- Joins a robot arm's elbow drive to its forearm, at 90°.
- Datum: centre of the drive's face, z away from the drive, x toward the forearm.
- Drive at z = 0: 119 mm across, with a 69.96 mm spigot 3 mm high. Ten M4 screws on a 102 mm circle stand 8 mm out of it. A 4 mm dowel sits at x = 42, midway between two.
- Forearm: its face looks back along x, centred at x = 89, z = 77. It is 79 mm across, with a 39.96 mm spigot 2.5 mm high. Six M4 screws on a 50 mm circle stand 8 mm out of it. A 3 mm dowel sits 25 mm from its centre, toward +z, midway between two.
- Wires pass inside from the drive's centre to the forearm's.
- Peak torque 204 N m about the drive axis.
- People work beside it; IP54.
- 150 a year.

A hollow bend that narrows from 119 to 79 mm has no straight axis to turn about, and its inside is wider than both openings. So it is sand cast in A356 round one core, then milled and bored on its two faces and powder coated, with those faces, their bores and holes masked: a coat would close the 0.04 mm of play round the spigots.

The wall is 4.5 mm. At the small end, taking the full 204 N m as bending, a 79 mm tube with that wall sees about 11 MPa, so casting sets the thickness and strength does not.

Behind the faces stand plates of 11 mm at the drive and 9 mm at the forearm. Both give the M4 screws their 8 mm of thread, twice the diameter. Bores of 70 and 40 mm centre the two spigots, let the wires through and give the core its way out. Cored corners have a 2 mm radius.

Outside, smooth sections blend one round face into the other, with no edge for a hand to meet between them. The milled rims of the two faces have a 0.3 mm edge break: a hand can reach them at the seams, and milling alone would leave sharp 90° edges there.

The model, in FreeCAD:

```python
"""Elbow."""

import math
import FreeCAD as App
import Part
from FreeCAD import Vector

LEAD_IN = 0.5
EDGE_BREAK = 0.3  # on the milled rims, which a hand can reach at the seams
ELBOW_X, ELBOW_Z, ELBOW_WALL = 89, 77, 4.5  # where the forearm starts, from the middle of the elbow's large face
ELBOW_ROWS = ((0, 59.5, 59.5, 59.5), (11, 59, 59.5, 59), (22, 58, 60, 57.5), (34, 56, 60, 55), (46, 52, 57, 51),
              (57, 48, 52, 47), (68, 44, 46, 43.5), (79, 41, 41.5, 41), (90, 39.5, 39.5, 39.5))
CORE_R = 2


class Large:
    """The drives of base, shoulder and elbow."""
    # the inside of the housing
    neck_plate = 11
    # faces that couple
    pilot, dowel = 70, 4
    circle, count, phase, screw = 102, 10, 18, 4
    link_circle = 84


class Small:
    """The three wrist joints."""
    # the inside of the housing
    neck_plate = 9
    # faces that couple
    pilot, dowel = 40, 3
    link_circle, link_count, link_screw = 50, 6, 4


DOWN = Vector(0, 0, -1)
FLIP = App.Placement(Vector(0, 0, 0), App.Rotation(Vector(1, 0, 0), 180))


def polar(r, angle, z=0):
    return Vector(r * math.cos(math.radians(angle)), r * math.sin(math.radians(angle)), z)


def angles(count, phase=0):
    return [phase + k * 360 / count for k in range(count)]


def side_face(x, z):
    """The frame of a coupling face that looks along +x."""
    return App.Placement(Vector(x, 0, z), App.Rotation(Vector(0, 0, 1), Vector(0, -1, 0), Vector(1, 0, 0), "ZXY"))


def place(face, cutters):
    """Moves cutters from the frame of a coupling face to the part."""
    return [c.transformed(face.toMatrix()) for c in cutters]


def coupling_taps(s, face, depth):
    return place(face, [Part.makeCylinder(s.screw / 2, depth, polar(s.circle / 2, a), DOWN) for a in angles(s.count, s.phase)])


def link_taps(s, face):
    return place(face, [Part.makeCylinder(s.link_screw / 2, s.neck_plate, polar(s.link_circle / 2, a), DOWN)
                        for a in angles(s.link_count, 180 / s.link_count)])


def dowel_hole(s, face):
    """A reamed blind hole, with the drill's deeper end and its tip."""
    x, depth = s.link_circle / 2, s.dowel + 1.2
    core, drilled = (s.dowel - 0.2) / 2, depth + 0.7
    return place(face, [
        Part.makeCylinder(s.dowel / 2, depth, Vector(x, 0, 0), DOWN),
        Part.makeCylinder(core, drilled - depth, Vector(x, 0, -depth), DOWN),
        Part.makeCone(core, 0, core * math.tan(math.radians(20)), Vector(x, 0, -drilled), DOWN),
    ])


def pilot_bore(s, face):
    """A coupling face's centring bore, with its lead-in."""
    r, above = s.pilot / 2, 0.2
    return place(face, [
        Part.makeCylinder(r, s.neck_plate - LEAD_IN, Vector(0, 0, -LEAD_IN), DOWN),
        Part.makeCone(r, r + LEAD_IN + above, LEAD_IN + above, Vector(0, 0, -LEAD_IN)),
    ])


ELBOW_FACES = (FLIP, side_face(ELBOW_X, ELBOW_Z))  # toward the elbow drive, toward the forearm


def flat_edges(shape):
    """The edges round the plane faces."""
    return [e for f in shape.Faces if isinstance(f.Surface, Part.Plane) for e in f.Edges]


def elbow_body(wall=0):
    """The tapered quarter bend, lofted through sections that fan out round its inner corner."""
    sections = []
    for angle, inside, outside, side in ELBOW_ROWS:
        a = math.radians(angle)
        outward = Vector(-math.cos(a), 0, math.sin(a))
        middle = ELBOW_X + (ELBOW_Z - ELBOW_X) * math.sin(a) ** 2 + (outside - inside) / 2
        center = Vector(ELBOW_X, 0, 0) + outward * middle
        rim = []
        for t in angles(24):
            p = polar(1, t)
            rim.append(center - outward * (((inside + outside) / 2 - wall) * p.x) + Vector(0, (side - wall) * p.y, 0))
        curve = Part.BSplineCurve()
        curve.interpolate(Points=rim, PeriodicFlag=True, Parameters=[float(k) for k in range(25)])
        sections.append(Part.Wire([curve.toShape()]))
    return Part.makeLoft(sections, True, False, False, 8)


def elbow_room():
    between = Part.makeBox(100 + ELBOW_X - Small.neck_plate, 200, 200, Vector(-100, -100, Large.neck_plate))
    room = elbow_body(ELBOW_WALL).common(between)
    return room.makeFillet(CORE_R, flat_edges(room))


def elbow_holes():
    large, small = ELBOW_FACES
    return (coupling_taps(Large, large, Large.neck_plate + 0.2) + dowel_hole(Large, large)
            + link_taps(Small, small) + dowel_hole(Small, small))


part = elbow_body()
part = part.makeChamfer(EDGE_BREAK, flat_edges(part))
part = part.cut(elbow_room())
for s, face in zip((Large, Small), ELBOW_FACES):
    part = part.cut(pilot_bore(s, face))
part = part.cut(elbow_holes())

result = part
Part.show(result)
```
